A robot car's ultrasonic ranger stands on an upright plate; this part joins that plate to the servo horn that turns it.

- Datum: pan axis, on the horn's top face; x across, y rearward, mm.
- Horn: two M2 screws at x ±7.25, y 0, driven from above. In the middle is the horn's own screw, its head 4 across and 1.6 high.
- Upright plate: 3 thick, 50 wide, front face at y -10.2. It stands on the horn's level on a tongue 39.7 wide, with 3 high cut-outs at both lower corners. It will be cemented to this part and must be located sideways.
- The ranger's board ends at y -2.1, above this part. The chips, pin header and plug on its back reach further rearward, but leave x 5.1 to 9.6 free on each side.
- Room: 30 radius about the axis.
- Load: 5.4 N on the upright plate if the car is lifted by it; the car's centre of mass is at y 64.5.
- 1,000 a year.

The foot is a flat link between horn and plate, laser-cut from 3 mm clear acrylic.

Its body is 50 mm wide, like the plate, and 14 mm deep, from y -7.2 to 6.8. The front edge lies against the back of the plate's tongue. Two fingers, 5 mm wide and 3 mm long, reach forward into the plate's cut-outs, with the tongue between them. They locate the plate sideways to 0.15 mm while the cement sets, and give it more edge to hold.

The screw holes are 2.4 mm. They lie 2.1 mm behind the ranger's board, and in the gaps between the parts on its back, so a straight screwdriver reaches them with the ranger in place, and the whole head comes off in one piece. The middle hole is 4.5 mm, so the foot lies flat over the horn's screw head.

Lifting by the plate gives 5.4 x 8.7 = 47 N·mm at the row of holes. About 41 mm of sheet is left there, so the stress is under 1 MPa. If the plate holds the whole car level, 5.4 x 64.5 = 348 N·mm gives about 6 MPa.

The model, in CadQuery:

```python
"""Ranger foot."""

import cadquery as cq

SHEET = 3
M2_CUT = 2.4
PITCH = 2.54
HORN_SCREWS = 14.5
EYES = 26
LOBE_R = 12
HEAD_W, FOOT_L, FOOT_FINGER = EYES + 2 * LOBE_R, 14, 5
RANGER_Y = -3.7  # a driver passes behind the board to the foot's screws, so the head comes off the horn in one piece
CRYSTAL = (10, 3.8, 3.5)  # HC-49S; the ranger's crystal stops against the back of the upright plate
HEAD_FRONT = RANGER_Y - CRYSTAL[2] - SHEET


def row(count, pitch=PITCH):
    """Places along x, centred on the origin."""
    return [((k - (count - 1) / 2) * pitch, 0) for k in range(count)]


def shifted(places, x, y):
    return [(u + x, v + y) for u, v in places]


foot = (
    cq.Workplane("XY")
    .pushPoints([(0, HEAD_FRONT + SHEET + FOOT_L / 2)])
    .rect(HEAD_W, FOOT_L)
    .extrude(SHEET)
    .edges("|Z and >Y")
    .fillet(1)
    .pushPoints(shifted(row(2, HEAD_W - FOOT_FINGER), 0, HEAD_FRONT + SHEET / 2))
    .rect(FOOT_FINGER, SHEET)
    .extrude(SHEET)
    .pushPoints([(0, 0)])
    .circle(2.25)  # for the head of the horn's screw
    .cutBlind(SHEET)
    .pushPoints(row(2, HORN_SCREWS))
    .circle(M2_CUT / 2)
    .cutBlind(SHEET)
)

result = foot
```
